A toy's posable neck is split lengthwise; this is its right half. Datum: split plane x = 0, lower hinge at z = 0, y to the rear.

- Lower hinge: a 7.9 trunnion and a friction ring, 13.7 to 16.3 across, that bears at x = -7.
- Upper hinge, z = 47: a 3 mm pin; the head's lug bears at x = -7.
- Left half: bored 3.0 at z = 11 and 37 (y = 0). Its 2.3 screw comes through at y 1.5, z 23.5, from a seat whose inner face is at x = +3.2.
- Stops meet the rear flank at z = 13 and below z = 32, and the front flank near z = 36 and below z = 39. The flanks lie 12 to 12.3 from the centre line.

A 30 N hand on the head puts 164 N on the stop at z = 13. Two 0.9 wires pass from hinge to hinge, which turn 152° and 129°, and must not be pinched. 100,000 a year.

The 164 N at the lowest stop should not bear on an unbacked wall, so three cross ribs, 1 thick, stand inside at z = 13, 29.5 and 37, behind the places where the stops bear. The shell is ABS, moulded with walls near 1.5.

The wires lie in this half. Each rib has a slot 1 wide and 2.3 deep, which holds them one over the other, 1.8 in all. The slots lie at the ribs' less loaded ends. Round each hinge a fan-shaped opening at the split plane lets the wires swing as the joint turns.

Two pegs, 2.8 across, locate the left half. The screw's boss crosses the split plane and meets the left half's seat at 3.2, which gives a pilot hole 6.4 deep.

The trunnion's bore is 8.1 at its tightest and the pin's 3.2; both open slightly outward for the mould. The outer edge is chamfered, and the side has a pocket 2.5 deep.

CAD program (build123d, mm):

```python
"""Right neck half."""

import functools
import math
from build123d import *

WALL = 1.5
DRAFT = 1
PIN_DRAFT = 0.5
PILOT = 1.8
CLEAR = 2.6
BOSS = 5
NECK_L = 47
LEAD_SLOT, LEAD_DEPTH = 1, 2.3  # for two wires of 0.9, one over the other
TRUNNION_D = 7.9
RING_H = 1.5
HEAD_RING = 8
RING_STRETCH = 0.3
RING_GROOVE = 2.5
NECK_X, NECK_R, NECK_TOP_R, NECK_CHAMFER = 7, 12.3, 12, (3.4, 2)
NECK_POCKET, NECK_POCKET_DEPTH = (1.5, 23.5, 10, 18), 2.5  # centre y and z, width, length
NECK_PINS, PIN_D = (11, 37), 3
NECK_RIBS = [(13, -8), (29.5, -5), (37, 5)]  # z of each of the three ribs behind the four stops, and y of the lead's slot at its unloaded end
HINGE_PIN_D = 3
X = Vector(1, 0, 0)
ON_BASE = (Align.CENTER, Align.CENTER, Align.MIN)


def sin(degrees):
    return math.sin(math.radians(degrees))


def cos(degrees):
    return math.cos(math.radians(degrees))


def tan(degrees):
    return math.tan(math.radians(degrees))


def side_plane(x):
    """Sketches on it are drawn in y and z."""
    return Plane.YZ.offset(x)


def outline(plane, corners):
    """A polygon; a corner (a, b, r) is rounded."""
    with BuildSketch(plane) as sketch:
        Polygon(*[c[:2] for c in corners], align=None)
        for a, b, r in [c for c in corners if len(c) == 3]:
            fillet(sketch.vertices().sort_by_distance((a, b, 0))[0], r)
    return sketch.sketch


def oblong(plane, a0, a1, b0, b1, r=0):
    return outline(plane, [(a, b, r) if r else (a, b) for a, b in ((a0, b0), (a1, b0), (a1, b1), (a0, b1))])


def belt(plane, circles, grow=0):
    """The outline of a belt laid round circles (a, b, r), listed anticlockwise."""
    rounds = [(Vector(a, b), r + grow) for a, b, r in circles]
    normals = [math.degrees(math.atan2((q - p).Y, (q - p).X) - math.acos((r - s) / (q - p).length)) for (p, r), (q, s) in zip(rounds, rounds[1:] + rounds[:1])]
    on = lambda k, angle: rounds[k][0] + Vector(cos(angle), sin(angle)) * rounds[k][1]
    with BuildSketch(plane) as sketch:
        with BuildLine():
            for k, leaves in enumerate(normals):
                meets = normals[k - 1]
                ThreePointArc(on(k, meets), on(k, meets + (leaves - meets) % 360 / 2), on(k, leaves))
                Line(on(k, leaves), on((k + 1) % len(rounds), leaves))
        make_face()
    return sketch.sketch


def prism(sketch, way, depth, draft=0, mode=Mode.ADD):
    """Feature: a sketch drawn out along way, narrowing by draft."""
    return extrude(sketch, depth, dir=way, taper=draft, mode=mode)


def peg(at, way, d, length, draft=PIN_DRAFT, mode=Mode.ADD):
    """Feature: a round post, d across where it starts, narrowing by draft."""
    with Locations(Plane(origin=at, z_dir=way)):
        if draft:
            return Cone(d / 2, d / 2 - length * tan(draft), length, align=ON_BASE, mode=mode)
        return Cylinder(d / 2, length, align=ON_BASE, mode=mode)


def hole(at, way, d, length, draft=0):
    return peg(at, way, d, length, draft, Mode.SUBTRACT)


def lead_in(at, way, d, size=0.3):
    """Feature: a chamfer at the mouth of a hole."""
    return peg(at, way, d + 2 * size, size + 0.1, 45, Mode.SUBTRACT)


def screw_boss(tip, way, length, depth, d=BOSS):
    """Feature: a boss that runs from its tip along way into a wall, with its pilot hole."""
    peg(tip, way, d, length, -PIN_DRAFT)
    hole(tip, way, PILOT + 0.1, depth, PIN_DRAFT)


def neck_body(rows, mode=Mode.ADD):
    """Feature: a loft through the neck's outline, at each x so much smaller."""
    loft([belt(side_plane(x), [(0, 0, NECK_R), (0, NECK_L, NECK_TOP_R)], -less) for x, less in rows], ruled=True, mode=mode)


NECK_ROWS = [(0, 0), (NECK_X - NECK_CHAMFER[0], 0.05), (NECK_X, NECK_CHAMFER[1])]
HEAD_RING_DEPTH = RING_H - 0.2


def neck_half(left):
    """About the neck hinge, z along the neck: the left one on the +x side, the right one mirrored to -x."""
    (y, z, wide, long), inner = NECK_POCKET, NECK_X - WALL
    pocket = lambda x, grow: oblong(side_plane(x), y - wide / 2 - grow, y + wide / 2 + grow, z - long / 2 - grow, z + long / 2 + grow, 2 + grow)
    fan = lambda z0, a0, a1: [(r * sin(a), z0 + r * cos(a)) for r, a in ((8, a0), (16, a0), (16, (a0 + a1) / 2), (16, a1), (8, a1), (8, (a0 + a1) / 2))]
    with BuildPart() as half:
        neck_body(NECK_ROWS)
        neck_body([(0, WALL), (NECK_ROWS[1][0] - 0.4, WALL + 0.05), (inner, WALL + 1.1)], Mode.SUBTRACT)
        with BuildPart() as ribs:
            for height, _ in NECK_RIBS:
                prism(oblong(side_plane(0), -NECK_R, NECK_R, height - 0.5, height + 0.5), X, inner + 0.3, -PIN_DRAFT)
            neck_body([(x, less + 0.5) for x, less in NECK_ROWS], Mode.INTERSECT)
        prism(pocket(inner + 0.5, 1.2), -X, NECK_POCKET_DEPTH + 0.3, 3)
        prism(pocket(NECK_X, 0), -X, NECK_POCKET_DEPTH, 8, Mode.SUBTRACT)
        for height, bore, wall in ((0, TRUNNION_D + 0.2, 1.3), (NECK_L, HINGE_PIN_D + 0.2, 2.1)):
            peg((0, 0, height), X, bore + 2 * wall, inner, -DRAFT)
            hole((NECK_X, 0, height), -X, bore + 0.12, NECK_X, PIN_DRAFT)
            lead_in((NECK_X, 0, height), -X, bore + 0.1)
        for height in NECK_PINS:
            peg((0, 0, height), X, PIN_D + (2.4 if left else 0.7), inner, -DRAFT)
            if left:
                hole((0, 0, height), X, PIN_D, inner)
                lead_in((0, 0, height), X, PIN_D)
            else:
                peg((0, 0, height), -X, PIN_D - 0.2, 2.7, 0)
                peg((-2.7, 0, height), -X, PIN_D - 0.2, 0.3, 45)
        floor = inner + 0.2 - NECK_POCKET_DEPTH
        if left:
            hole((floor, y, z), X, CLEAR, WALL)  # the neck's screw lies in this pocket
            hub = HEAD_RING + RING_STRETCH
            peg((inner + 0.5, 0, NECK_L), -X, hub + 2 * RING_GROOVE + 2, 1.6, DRAFT)  # groove and hub of the head's O-ring
            hole((NECK_X, 0, NECK_L), -X, hub + 2 * RING_GROOVE, HEAD_RING_DEPTH)
            peg((NECK_X, 0, NECK_L), -X, hub, HEAD_RING_DEPTH, 0)
            hole((NECK_X, 0, NECK_L), -X, HINGE_PIN_D + 0.32, NECK_X, PIN_DRAFT)
            lead_in((NECK_X, 0, NECK_L), -X, HINGE_PIN_D + 0.3)
        else:
            slots = [oblong(side_plane(0), at - LEAD_SLOT / 2, at + LEAD_SLOT / 2, height - 1, height + 1) for height, at in NECK_RIBS]
            for slot in slots + [outline(side_plane(0), way) for way in (fan(0, 95, 218), fan(NECK_L, -15, 50))]:  # this half holds the eye lead
                prism(slot, X, LEAD_DEPTH, mode=Mode.SUBTRACT)
            screw_boss((-floor, y, z), X, 2 * floor, 2 * floor)
            mirror(about=Plane.YZ, mode=Mode.REPLACE)
    return half.part


@functools.cache
def make_right_neck_half():
    return neck_half(False)


result = make_right_neck_half()
```
